- Lines the inner face of a wooden chair arm, guides a sliding stud along it, and stops the stud where the chair's back is to rest.
- The arm is 30 mm deep and 22 mm thick, and curves upward here on a 403 mm centre-line radius. Left and right arms are mirror images.
- The stud's neck is 8 mm. Its 13 mm head runs behind the plate, with its underside 3.5 mm in from the arm's face. The plate is let in flush with that face, over a 14 mm wide groove for the head.
- Travel needed: about 226 mm along the curve.
- Load: 310 N along the slot at its upper end, repeated each time someone leans back.
- With the stud there, a post reaches 13 to 14 mm behind the stud's centre and crosses the arm at about 40°. The plate is fastened with the post in place.
- 600 a year, outdoors in dry weather.

Wood would bruise under a stud that strikes the same spot each time, so the plate is 3 mm mild steel. At the slot's end, 310 N over 8 × 3 mm is only 13 MPa. The thickness also leaves 0.5 mm under the stud's head, so the slide can't bind.

The slot is 8.5 mm wide for the 8 mm neck and follows the arm's curve. An 18 mm width leaves 4.75 mm of steel on each side, and the 13 mm head overlaps the slot by about 2 mm a side.

Laser cutting suits a curved flat part at this number. The plate is the same at both ends, so it fits either arm.

One countersunk 3.5 mm screw holds each end, 24 mm past the slot's end centre. The holes sit 3 mm below the centre line. That puts the upper one's centre about 4 mm behind the post's rear edge, where a screwdriver can pass. The steel is tumbled and blackened.

The model, in CadQuery:

```python
"""Slot plate."""

from math import atan2, cos, degrees, radians, sin, tan
import cadquery as cq

SIDES = (-1, 1)
FRONT_AXIS = cq.Vector(-179, 350)
REAR_AXIS = cq.Vector(227.5, 320.5)
RECLINE, POST_HEIGHT, POST_FRONT, POST_TOP_DEPTH, POST_TAPER = 9, 401, -49, 24, 2
ARM_SLOPE = 102
ARM_TIP = 22
ELBOW_R, ELBOW_ANGLE = 151, 103  # a steam bend needs a radius over five depths
SLOT_WIDTH = 8.5
SLOT_LENGTH = 226
PLATE_WIDTH = 18
PLATE = 3
SCREW_HEAD_D = 7
SCREW_HOLE = 3.8
SCREW_PAST_SLOT, SCREW_DROP = 24, 3  # the driver passes behind the post
STUD_HEIGHT = 307


def polar(length, angle):
    return cq.Vector(length * cos(radians(angle)), length * sin(radians(angle)))


def heading(way):
    return degrees(atan2(way.y, way.x))


def post_depth(height):
    return POST_TOP_DEPTH + (POST_HEIGHT - height) * tan(radians(POST_TAPER))


STUD_ON_POST = cq.Vector(POST_FRONT + post_depth(STUD_HEIGHT) / 2, STUD_HEIGHT)
STUD_AXIS = REAR_AXIS + polar(STUD_ON_POST.Length, heading(STUD_ON_POST) - RECLINE)
ARM_LEAN = heading(STUD_AXIS - FRONT_AXIS)


def arm_rise_radius():
    """The radius of an arm's rise, which runs on from the elbow to the stud."""
    way, stud = ARM_SLOPE - ARM_LEAN, cq.Vector((STUD_AXIS - FRONT_AXIS).Length, 0)
    elbow_end = polar(ELBOW_R, way - 90) + polar(ELBOW_R, way + 90 - ELBOW_ANGLE)
    chord = stud - elbow_end
    return chord.Length / (2 * sin(radians(heading(chord) - (way - ELBOW_ANGLE))))


ARM_RISE_R = arm_rise_radius()


def slot_point(along, drop=0):
    """A place about the slot's middle: along its arc, and below that by drop."""
    angle, radius = along / ARM_RISE_R, ARM_RISE_R + drop
    return radius * sin(angle), ARM_RISE_R - radius * cos(angle)


SCREW_POINTS = [slot_point(end * (SLOT_LENGTH / 2 + SCREW_PAST_SLOT), SCREW_DROP) for end in SIDES]


def band(width, overrun=0):
    """The outline of an even member with round ends, along the slot's arc."""
    end, half = SLOT_LENGTH / 2 + overrun, width / 2
    return (
        cq.Workplane("XY")
        .moveTo(*slot_point(-end, half))
        .threePointArc(slot_point(0, half), slot_point(end, half))
        .tangentArcPoint(slot_point(end, -half), relative=False)
        .threePointArc(slot_point(0, -half), slot_point(-end, -half))
        .tangentArcPoint(slot_point(-end, half), relative=False)
        .close()
    )


# Its lower end is as long as its upper, so that one plate serves either arm
plate = (
    band(PLATE_WIDTH, ARM_TIP)
    .extrude(-PLATE)
    .cut(band(SLOT_WIDTH).extrude(PLATE, both=True))
    .copyWorkplane(cq.Workplane("XY"))
    .pushPoints(SCREW_POINTS)
    .cskHole(SCREW_HOLE, SCREW_HEAD_D, 90)
)

result = plate
```
